Three flat-sided coils stand in a row in a dry transformer. A short circuit pushes their flat sides outward, and they must be packed against each other.

1. The gap between neighbours is 16 mm. The facing sides are flat for 101 mm in front of and behind the middle.
2. Bindings stand out from the coils above and below; between them 320 mm of height is free.
3. The estimated push on one side is 32 kN for an instant, shared by two packings a gap.
4. Air rises through the gap and cools both coils, so block as little of it as you can.
5. The sides are live windings under varnished paper, at up to 190 °C.
6. Packings slide in from the front or back once the coils stand in place, and are varnished with them.
7. Two gaps a transformer make 8,000 packings a year.

An upright stick blocks little of a rising airflow and bears on many turns at once. Pultruded GRP insulates and is bought as a stock profile, so each stick is only sawn off. To take the heat it must be of the high-temperature resin made for 220 °C insulation systems; common polyester grades are rated below 190 °C.

The section is 16 x 16 mm, the width of the gap. Its two bearing faces keep about 12 mm of flat between rounded edges, which spare the paper as the stick slides in. Between them the sides are hollowed to a waist of 10.4 mm, which leaves more room for air.

At 318 mm it fits the free height with 1 mm at each end. With 16 kN on each stick, the waist sees 16,000 / (10.4 × 318) = 4.8 MPa, which is light for this laminate. Placed 45 mm in front of and behind the middle, a pair divides the flat side into short spans.

CAD program (build123d, mm):

```python
"""Phase stick. Packs two neighbouring coils against each other, so that a short circuit can't round them; it lies between their bands."""

from build123d import *

LEG_W, STACK = 90, 116  # the section of legs and yokes
LEG_PITCH = 200
LV_BUILD = 10
LAYER_TURNS = (32, 32, 32, 30)  # HV, with a duct after the second layer
TURN_PITCH, LAYER_T, PAPER_T = 12, 4.7, 0.4  # the covered strip as wound, and the layer insulation
LEG_LINER_T, FORMER_T, BARRIER_T = 2, 2, 2  # insulation from leg to LV, and from LV to HV
COIL_PLAY = 1  # a side, so that a coil drops over its lined leg
DUCT = 10
WEDGE_T = 6
BAND_W, FINISH_BAND_W, BAND_T = 30, 40, 1  # glass tape round the coil's ends, and round its last turns
LAYER_PITCHES = [turns + 1 for turns in LAYER_TURNS]  # a helix takes one pitch more than its turns
WINDING_H, PACKING_H = LAYER_PITCHES[0] * TURN_PITCH, TURN_PITCH
COIL_H = WINDING_H + 2 * PACKING_H
FORMER_IN = Vector(LEG_W / 2 + LEG_LINER_T + COIL_PLAY, STACK / 2 + WEDGE_T)
FORMER_OUT = FORMER_IN + (FORMER_T, FORMER_T)
LV_IN = FORMER_OUT + (0, DUCT)
BUILD_INS = [LV_IN, LV_IN + (LV_BUILD, LV_BUILD + DUCT)]
BUILD_OUTS = [inner + (LV_BUILD, LV_BUILD) for inner in BUILD_INS]
LV_OUT = BUILD_OUTS[-1]
BARRIER_IN = LV_OUT + (0, DUCT)
HV_IN = BARRIER_IN + (BARRIER_T, BARRIER_T)
LAYER_INS = [HV_IN + Vector(1, 1) * layer * (LAYER_T + PAPER_T) + (0, DUCT * (layer // 2)) for layer in range(len(LAYER_TURNS))]
LAYER_OUTS = [inner + (LAYER_T, LAYER_T) for inner in LAYER_INS]
HV_OUT = LAYER_OUTS[-1]
PHASE_GAP = LEG_PITCH - 2 * HV_OUT.X
TAP_BOARD_H = COIL_H - BAND_W


def dogbone(width, height):
    """A pultruded stick's section, waisted between its two bearing faces."""
    with BuildSketch() as section:
        RectangleRounded(width, height, width / 8)
        with GridLocations(1.25 * width, 0, 2, 1):
            Circle(0.3 * height, mode=Mode.SUBTRACT)
    return section.sketch


with BuildPart() as stick:
    extrude(dogbone(PHASE_GAP, PHASE_GAP), (TAP_BOARD_H - BAND_W - FINISH_BAND_W) / 2 - BAND_T, both=True)

result = stick.part
```
